Ten long, thin pins hang side by side in a vacuum chamber, and a light push would make them touch. This part keeps them apart near their free ends.

- Pins of 1.42, bare metal: eight on a 12.7 circle, the first 22.5° from a reference line; two on that line, 2.6 either side of centre.
- It is threaded on over the free ends. Two opposite outer pins are then flattened above and below it, with 2 between the flats. The flats are 2.15 wide, measured radially, and must not pass through.
- The pins grow by different amounts in a bake, so it must not grip them.
- It enters through a 35 bore.
- Insulation over 1 GΩ at 500 V, 1e-10 mbar, 450 °C.
- 400 a year.

Bare pins, a 450 °C bake and ultra-high vacuum rule out plastics, so this is a disc of dense alumina, pressed and fired. I leave it as fired, with no grinding.

As-fired sizes scatter by about 1%, or 0.064 at the outer pins' radius. Holes of 1.55 leave 0.065 round each pin, or 0.057 if they fire 1% small, which takes up most of that; the thin pins bend for the last hundredth and still slide. The flats, at 2.15, can't enter the holes.

A thickness of 1.5 leaves 0.5 of float between the flats. The disc is 15.8 across: the outer holes keep a rim of 0.775, the flats, which reach radius 7.43, bear inside the edge, and it passes the 35 bore easily. The thinnest web between holes is 2.5. The rims are chamfered by 0.2 against chipping. All holes run straight through, so no gas is trapped.

The part in build123d (millimetres):

```python
"""Spacer."""

from math import cos, radians, sin
from build123d import *

EDGE = 0.2  # broken edges
PIN_CIRCLE, OUTER_PINS, INNER_PITCH = 12.7, 8, 5.2
PIN_ANGLES = [(k + 0.5) * 360 / OUTER_PINS for k in range(OUTER_PINS)]
PINS = [(PIN_CIRCLE / 2 * cos(a), PIN_CIRCLE / 2 * sin(a)) for a in map(radians, PIN_ANGLES)]
PINS += [(INNER_PITCH / 2, 0), (-INNER_PITCH / 2, 0)]
SPACER_D = 15.8
SPACER_T = 1.5
SPACER_HOLE = 1.55
UP = (Align.CENTER, Align.CENTER, Align.MIN)

with BuildPart() as spacer:
    Cylinder(SPACER_D / 2, SPACER_T, align=UP)
    chamfer(spacer.edges().filter_by(GeomType.CIRCLE), EDGE)
    with Locations(*PINS):
        Hole(SPACER_HOLE / 2)

result = spacer.part
```
